The plastic cover of a driverless stacker is held at its upper rear edge by two screws that come through a steel wall from behind. Under the cover's top, each screw needs something to bite into.
- Measure from the screw's axis and from the wall's face.
- The M8 screw stands 20 mm out of the wall.
- The cover is 4.2 mm ABS. Its underside is 22.3 mm above the axis at 20 mm from the wall, and rises toward the wall by 1 degree.
- Toward the side, the cover starts to round off 34 mm from the axis.
- Fitters take the cover off for service and may pull on it with 200 N.
- No fixing may show on the outside.
- 300 a year.

Nothing may show outside, so the block is glued to the underside of the cover. ABS is the natural choice: it bonds to the ABS cover with solvent cement and moves with it when warm.

It is sawn from 40 mm square bar. The glue face is 40 x 40 = 1,600 mm², so 200 N is only 0.13 MPa on it. Half the width is 20 mm, well inside the 34 mm where the cover starts to curve. The top is cut to the cover's 1 degree slope and leaves 0.1 mm for glue. The block reaches 20 mm below the screw's axis.

The M8 thread is 24 mm deep, so the screw engages over 20 mm, two and a half diameters, and doesn't bottom. That length suits a soft thread that is used at each service.

The model, in OpenSCAD:

```openscad
// Hood block. The origin is on the screw's axis, 20 mm out from the wall; the wall's face is at x = 20, and z points up.

$fn = 96;
eps = 0.01;

PITCH = 1.25;  // M8
BULKHEAD_T = 10;
COVER_T = 4.2;
COVER_TOP = 1279;
RIDGE_X = -175;
DRAFT = 1;
BLOCK = 40;
HOOD_SCREW_Z = 1255;

HOOD_BLOCK_X = -BULKHEAD_T - BLOCK / 2;
HOOD_BLOCK_H = COVER_TOP - COVER_T + (HOOD_BLOCK_X - RIDGE_X) * tan(DRAFT) - 0.1 - HOOD_SCREW_Z;

half = BLOCK / 2;
lean = half * tan(DRAFT);

// Blind thread from z = 0 up to the depth, drilled two and a half pitches deeper.
module tapped(d, pitch, depth) {
    translate([0, 0, -eps])
        cylinder(d = d, h = depth + eps);
    translate([0, 0, -eps])
        cylinder(d = round((d - pitch + 0.01) * 10) / 10, h = depth + 2.5 * pitch + eps);
}

difference() {
    rotate([90, 0, 0])
        linear_extrude(BLOCK, center = true)
            polygon([
                [-half, -half],
                [half, -half],
                [half, HOOD_BLOCK_H + lean],
                [-half, HOOD_BLOCK_H - lean]
            ]);
    translate([half, 0, 0])
        rotate([0, -90, 0])
            tapped(8, PITCH, 24);
}
```
